This is the side plate of a drive-on ramp for a vehicle lift, 600 a year. Taking the hinge axis as datum with the ramp at rest, the floor is 242 mm below, and a 12 mm roller pin sits 684 mm out and 226 mm down, with a 30 mm roller on it. The plate supports a tread sheet that slopes at 19.1 degrees, its underside 28 mm above the hinge axis measured square to the slope; a 10 mm backing plate lies under the sheet's first 110 mm. The hinge pin is 20 mm. When the lift rises, the ramp swings down a further 48 degrees and must clear a beam face 90 mm behind the hinge. A 44 kN wheel rolls over four such plates, 11 kN each, on a wet, salty floor.

With a wheel on it, the plate is a beam from the hinge to the floor. It is laser-cut from 8 mm S355, welded under the tread and powder-coated with the ramp. The pin holes are 0.5 mm over their pins, so they need no drilling.

The lower edge falls from 145 mm below the hinge to a 40 mm flat that stands on the floor near the tip. The wheel's load thus goes into the floor through the plate and not the roller, which hangs 1 mm clear. The worst section lies about 500 mm out, where 77 mm of depth carries 1.26 kN m: about 160 MPa.

The upper edge follows the tread and steps down 10 mm over the first 110 mm for the backing plate. The inner lower corner sits 55 mm out from the hinge. Swung down 48 degrees it comes to 71 mm behind the hinge, 19 mm short of the beam.

CAD program (FreeCAD, mm):

```python
"""Ramp skirt."""

import FreeCAD as App
import Part
from FreeCAD import Vector
from math import asin, atan2, cos, degrees, hypot, radians, sin

SHEET_T = 5
LOW_Z = 60
ROLLER_PIN = 12
ROLLER_D = 30
PLAY = 0.5  # pins keep the size of their bright bar, and their holes are this much larger
DECK_W = 205
UNDER_W = DECK_W - SHEET_T
HINGE_PIN = 20
HINGE_DOWN = 18
KNUCKLE_D = 35
HINGE_W = UNDER_W - HINGE_DOWN
RAMP_L = 720
RAMP_RIB_T = 8
SKIRT_CORNER = (55, -145)
CHOCK_T = 10
CHOCK_LAP = 110
RAMP_DROP, RAMP_UP = LOW_Z + HINGE_W, HINGE_DOWN + CHOCK_T
RAMP_SLOPE = degrees(asin((RAMP_DROP - ROLLER_D / 2 - 1) / hypot(RAMP_L, CHOCK_T)) + atan2(CHOCK_T, RAMP_L))


def turned(point, angle):
    x, y = point
    a = radians(angle)
    return (x * cos(a) - y * sin(a), x * sin(a) + y * cos(a))


RAMP_TIP = turned((RAMP_L, CHOCK_T), -RAMP_SLOPE)


def ramp_rib(heel):
    eye, nose = KNUCKLE_D / 2 - 0.5, ROLLER_D / 2 - 2
    half_t = RAMP_RIB_T / 2
    # the back runs from the top of the nose to the top of the eye
    back = [(RAMP_L, CHOCK_T + nose), (RAMP_L, RAMP_UP), (CHOCK_LAP + PLAY, RAMP_UP), (CHOCK_LAP + PLAY, HINGE_DOWN), (0, HINGE_DOWN), (0, eye)]
    back = [Vector(*turned(p, -RAMP_SLOPE), -half_t) for p in back]
    belly = [turned((-eye, 0), 60), heel, (RAMP_TIP[0] - 55, -RAMP_DROP), (RAMP_TIP[0] - 15, -RAMP_DROP),
             turned((RAMP_L, CHOCK_T - nose), -RAMP_SLOPE)]
    belly = [Vector(*p, -half_t) for p in belly]
    nose_mid = Vector(*turned((RAMP_L + nose, CHOCK_T), -RAMP_SLOPE), -half_t)
    eye_mid = Vector(-eye, 0, -half_t)

    outline = Part.Wire(
        Part.makePolygon(belly).Edges
        + [Part.Arc(belly[-1], nose_mid, back[0]).toShape()]
        + Part.makePolygon(back).Edges
        + [Part.Arc(back[-1], eye_mid, belly[0]).toShape()]
    )
    rib = Part.Face(outline).extrude(Vector(0, 0, RAMP_RIB_T))

    hinge_hole = Part.makeCylinder((HINGE_PIN + PLAY) / 2, RAMP_RIB_T + 2, Vector(0, 0, -half_t - 1))
    roller_hole = Part.makeCylinder((ROLLER_PIN + PLAY) / 2, RAMP_RIB_T + 2, Vector(*RAMP_TIP, -half_t - 1))
    return rib.cut(hinge_hole).cut(roller_hole)


result = ramp_rib(SKIRT_CORNER)
Part.show(result)
```
